The drum closes the outer end of a kart's driver pulley, and four weights push against its inside. Measure from the hub shoulder that it sits on, toward the engine.

The hub's spigot is 27 mm across with two flats 23 mm apart, 1.7 mm high; it must turn the drum. A 31 mm washer clamps the drum from outside. The weights' top faces are 30° cones, and work between 23 and 45 mm radius as they move out. Inside, a 40 mm sleeve comes within 2.5 mm of the shoulder.

The moving sheave's rim, 118 mm across, stands 23 mm from the shoulder at rest and should then be covered, to keep dirt off the weights. Thrust is up to 1,600 N at 3,600 rpm, with dry sliding. We need 50,000 a year.

A round shell of one thickness is press work: 2 mm S355, drawn, then pierced and zinc plated. The strong grade is for the weights' thrust, which bends the cone away from its clamped middle.

The middle is flat to about 15.9 mm radius, just enough to seat the 31 mm washer. From there a 30° cone matches the weights' top faces; inside, it stays straight to 45 mm radius, as far as they work.

Beyond the cone a flat shoulder leads to a skirt, 124 mm outside and 19 mm deep. It clears the sheave's rim by 1 mm all round and overlaps it by about 11 mm at rest. Outside corners are 4 to 6 mm, at least two thicknesses, so the sheet draws without tearing.

The hole has two flats with 0.2 mm of play on the spigot. A PTFE film inside the cone lets the weights slide without oil.

The part in FreeCAD (millimetres):

```python
"""Drum. z = 0 is the outer face of the flat shoulder beyond the cone, and z points away from the engine; the hub shoulder is at z = 15.3."""

from math import radians, tan
import FreeCAD as App
import Part
from FreeCAD import Vector

sheet, corner, hole_play = 2, 4, 0.2  # thickness, tightest outside bend radius, and the hole's play on the spigot
drum_r, drum_crease, drum_flat, skirt, cone = 62, 47, 17, 19, tan(radians(30))
drum_top = (drum_crease - drum_flat) * cone
spline_d = 33.8
spigot_d = 27
flats = 23


def two_flats(height, play=0):
    section = Part.makeCylinder((spigot_d + play) / 2, height)
    width = flats + play
    return section.common(Part.makeBox(spline_d, width, height, Vector(-spline_d / 2, -width / 2, 0)))


def round_corner(body, r, z, radius):
    """Fillet the circular edge of radius r at height z."""
    edges = [
        e for e in body.Edges
        if isinstance(e.Curve, Part.Circle)
        and abs(e.Curve.Radius - r) < 1e-3 and abs(e.Curve.Center.z - z) < 1e-3
    ]
    return body.makeFillet(radius, edges)


# (r, z) corners of the outer and inner faces, with their bend radii
miter = sheet * tan(radians(15))
outer = [(drum_flat, drum_top), (drum_crease, 0), (drum_r, 0)]
inner = [(drum_flat - miter, drum_top - sheet), (drum_crease - miter, -sheet), (drum_r - sheet, -sheet)]
outer_radii = [corner, corner, corner + sheet]
inner_radii = [corner - sheet, corner + sheet, corner]

profile = [(0, drum_top), *outer, (drum_r, -skirt), (drum_r - sheet, -skirt), *reversed(inner), (0, drum_top - sheet)]
points = [Vector(r, 0, z) for r, z in profile]
drum = Part.Face(Part.makePolygon(points + points[:1])).revolve(Vector(0, 0, 0), Vector(0, 0, 1), 360)
for (r, z), radius in zip(outer + inner, outer_radii + inner_radii):
    drum = round_corner(drum, r, z, radius)

drum = drum.cut(two_flats(drum_top + sheet, hole_play)).removeSplitter()

result = drum
Part.show(result)
```
